- Carries a small mirror on a stepper's upright shaft and swings it 36° to choose between two lamps.
- Shaft: 5 across, with a flat 2 from its axis. The flat's lower shoulder is the datum; the shaft ends 14 above it.
- The mirror's sheet mount is held by three M3 screws at (2, -17), (2, 17) and (17, 0) from the axis, x being where the mirror faces. Its washers sit 8 above the datum. A window in the mount leaves 6.5 free all round the axis, so a hub may rise through it. The screws are adjusted, so they need metal threads.
- Two fixed posts, 4 thick, stand 18 from the axis, with their tops 7 above the datum. They must stop the swing 3° past either lamp. Their contact faces lie at -107° and 143° from x in the first lamp's position.
- Motor screw heads, 18.4 from the axis, rise to 2.9.
- It turns inside a round opening, 48 across.
- Warm, close to the lamps. 2,000 a year.

Three jobs meet here: grip the shaft, seat three screws, and hit two posts. One moulding in black glass-filled PBT does all three, and it stands the lamps' warmth.

The hub is 10 across and 12 long, with a D-shaped bore of 5.1. It stands on the shoulder of the flat, which sets its height. The flat takes the torque, and adhesive fills the 0.05 of play.

A plate 3 thick lies from 4 to 7 above the datum, 1.1 over the motor's screw heads and level with the posts' tops. It is a sector of radius 22 that ends at 104° either side. Those two edges are the stops: -104 - 3 = -107° and 104 + 39 = 143°. The sector is also wide enough to carry the screw bosses.

The bosses are 8 across and rise to the seat at 8. Their 4 mm holes run through 4 of plastic and take M3 brass inserts.

CAD program (build123d, mm):

```python
"""Mirror holder. Its hub stands on the shoulder of the shaft's flat, the datum, which lies at z = 57 here."""

from math import cos, radians, sin
from build123d import *

DRAFT = 1
FINE = 0.5
GEAR_Z = 61
GEAR_W = 3
HUB_Z = (57, 69)
SHAFT = 5
MOUNT_SEAT = 65
MOUNT_SCREWS = [(2, -17), (2, 17), (17, 0)]
HOLDER_EDGE = 104


def polar(r, angle):
    return Vector(r * cos(radians(angle)), r * sin(radians(angle)))


def outline(points, r=0):
    wire = Wire.make_polygon(points)
    face = Face(wire.fillet_2d(r, wire.vertices()) if r > 0 else wire)
    return face if face.normal_at().Z > 0 else outline(points[::-1], r)


def rect(x0, x1, y0, y1, r=0, grow=0):
    return outline([(x0 - grow, y0 - grow), (x1 + grow, y0 - grow), (x1 + grow, y1 + grow), (x0 - grow, y1 + grow)], r and r + grow)


def disc(d, x=0, y=0):
    return Face(Wire.make_circle(d / 2, Plane((x, y, 0))))


def wedge(r, start, end):
    rim = Edge.make_three_point_arc(polar(r, start), polar(r, (start + end) / 2), polar(r, end))
    return Face(Wire([Edge.make_line((0, 0), rim @ 0), rim, Edge.make_line(rim @ 1, (0, 0))]))


def drafted(face, z0, z1, draft=DRAFT):
    """The outline drawn from level z0 to z1, narrowing on the way by the draft."""
    solid = Solid.extrude(face.face().moved(Pos(0, 0, z0)), (0, 0, z1 - z0))
    sides = [f for f in solid.faces() if abs(f.normal_at().Z) < 0.5]
    return solid.draft(sides, Plane((0, 0, z0), z_dir=(0, 0, z1 - z0)), draft) if draft else solid


def pad(face, z0, z1, draft=0):
    add(drafted(face, z0, z1, draft))


def pocket(face, z0, z1, draft=0):
    add(drafted(face, z0, z1, draft), mode=Mode.SUBTRACT)


def optic_seat():
    """A hub, and three bosses for the inserts under an optic's mount."""
    pad(disc(10), GEAR_Z + GEAR_W, HUB_Z[1], FINE)
    pad(disc(10), GEAR_Z, HUB_Z[0], FINE)
    with Locations(*MOUNT_SCREWS):
        pad(disc(8), GEAR_Z + GEAR_W, MOUNT_SEAT)
        pocket(disc(4), GEAR_Z, MOUNT_SEAT)


def shaft_section(d):
    return disc(d) - rect(d / 2 - 0.5, d, -d, d)


with BuildPart() as p:
    pad(disc(14) + wedge(22, -HOLDER_EDGE, HOLDER_EDGE), GEAR_Z, GEAR_Z + GEAR_W)
    optic_seat()
    pocket(shaft_section(SHAFT + 0.1), *HUB_Z)

result = p.part
```
